- Heights in mm from the fixed seat on which this gear turns; pin Ø0.8 through its centre.
- It takes the motor's speed down 26:9 and passes it on at 32:9 in a small servo.
- Driver: 9 teeth, module 0.2, shift +0.4, at 3.45 on one side, from 0.4 to 2.7.
- Driven wheel: 32 teeth, module 0.2, shift -0.35, at 4.1 on the opposite side, from 0.05 to 0.9. Above it, on the same axis, stands a Ø2.78 pinion up to 2.3.
- A fixed rib lies over the gear at 2.0.
- All teeth 20°. Up to 5,900 rpm both ways; about 2 mN m with the servo stalled.
- Damp air, light grease.
- Volume: 300,000 a year.

Two meshes at different heights call for a wheel and a pinion in one piece. The driven wheel lies low, so the gear runs pinion down: 1.0 mm of pinion, then a wheel 0.8 mm thick, 1.8 mm in all.

The wheel must pass the 2.78 mm pinion on the next axis, which leaves a radius of 2.71 mm. An unshifted 26-tooth wheel with these teeth would reach 2.78 mm. Shifted by -0.64 module it reaches 2.65 mm and also meets its driver at 3.45 mm.

With the whole load on one pinion tip, and the losses spread evenly over the stages, the root sees 6 x 1.8 N x 0.34 / (0.85 x 0.32²) = 42 MPa. Damp nylon bears about 45, so plain PA6 just does. It is moulded, with a 0.82 mm bore. The three gates sit in wells 0.15 mm deep in the wheel's flat face, so no stub can touch the rib. Tooth ends are chamfered to slide into mesh.

The model, in CadQuery:

```python
"""First gear, drawn pinion up: z = 0 is the wheel's flat face, which in the servo lies on top, 1.85 above the seat."""

import math
import cadquery as cq

BREAK = 0.1
FINE_LEAD_IN = 0.15
PIN_D = 0.8
BORE_PLAY = 0.02
END_PLAY = 0.05
WHEEL_GAP = 0.15
SEAT_Z = 15
PRESSURE_ANGLE, ADDENDUM, ROOT_ROUND = 20, 0.9, 0.35  # degrees, modules
FAST = (1.25, 0.06)
WHEEL_1 = (0.2, 26, -0.64, FAST)
PINION_1 = (0.2, 9, 0.35, FAST)
WHEEL_1_FACE = 0.8
WHEEL_2_FACE = 0.85
GEAR_1_Z = GEAR_2_Z = SEAT_Z + END_PLAY
WHEEL_1_Z = GEAR_2_Z + WHEEL_2_FACE + WHEEL_GAP
GEAR_1_TOP = WHEEL_1_Z + WHEEL_1_FACE
WELL_R, WELL_D, WELL_DEPTH, WELL_COUNT = 1.7, 0.8, 0.15, 3


def polar(radius, angle):
    return radius * math.cos(math.radians(angle)), radius * math.sin(math.radians(angle))


def gear_teeth(gear, turn, height):
    """Involute teeth standing on z = 0, with the middle of one tooth at the angle turn,
    their upper ends chamfered so that they slide into mesh."""
    module, teeth, shift, (dedendum, backlash) = gear
    alpha = math.radians(PRESSURE_ANGLE)
    pitch_r = module * teeth / 2
    base_r, tip_r = pitch_r * math.cos(alpha), pitch_r + module * (shift + ADDENDUM)
    root_r = pitch_r + module * (shift - dedendum)
    thickness = module * (math.pi / 2 + 2 * shift * math.tan(alpha)) - backlash / 2

    def half(radius):
        roll = math.acos(min(base_r / radius, 1))
        return math.degrees(thickness / (2 * pitch_r) + math.tan(alpha) - alpha - math.tan(roll) + roll)

    foot_r = root_r + module * ROOT_ROUND
    flank_r = base_r + 0.4 * (tip_r - base_r)
    step = 360 / teeth
    outline = cq.Workplane("XY").moveTo(*polar(foot_r, turn - half(foot_r)))
    for k in range(teeth):
        at = turn + k * step
        outline = (
            outline.lineTo(*polar(base_r, at - half(base_r)))
            .threePointArc(polar(flank_r, at - half(flank_r)), polar(tip_r, at - half(tip_r)))
            .threePointArc(polar(tip_r, at), polar(tip_r, at + half(tip_r)))
            .threePointArc(polar(flank_r, at + half(flank_r)), polar(base_r, at + half(base_r)))
            .lineTo(*polar(foot_r, at + half(foot_r)))
            .threePointArc(polar(root_r, at + step / 2), polar(foot_r, at + step - half(foot_r)))
        )
    blank = (
        cq.Workplane("XY")
        .circle(tip_r + BREAK)
        .extrude(height)
        .faces(">Z")
        .chamfer(FINE_LEAD_IN + BREAK)
    )
    return blank.intersect(outline.close().extrude(height))


def gate_wells():
    well = cq.Solid.makeCone(WELL_D / 2, WELL_D / 2 - BREAK, WELL_DEPTH)
    return (
        cq.Workplane("XY")
        .polarArray(WELL_R, 0, 360, WELL_COUNT)
        .eachpoint(lambda loc: well.moved(loc))
    )


length = GEAR_1_TOP - GEAR_1_Z

# The rims of the bore are the only edges centred on the axis.
on_axis = cq.selectors.BoxSelector((-0.1, -0.1, -0.1), (0.1, 0.1, length + 0.1))

result = (
    gear_teeth(WHEEL_1, 180 + 180 / WHEEL_1[1], WHEEL_1_FACE)
    .union(gear_teeth(PINION_1, 0, length))
    .faces(">Z")
    .workplane(origin=(0, 0, 0))
    .hole(PIN_D + BORE_PLAY)
    .edges(on_axis)
    .chamfer(FINE_LEAD_IN)
    .cut(gate_wells())
)
```
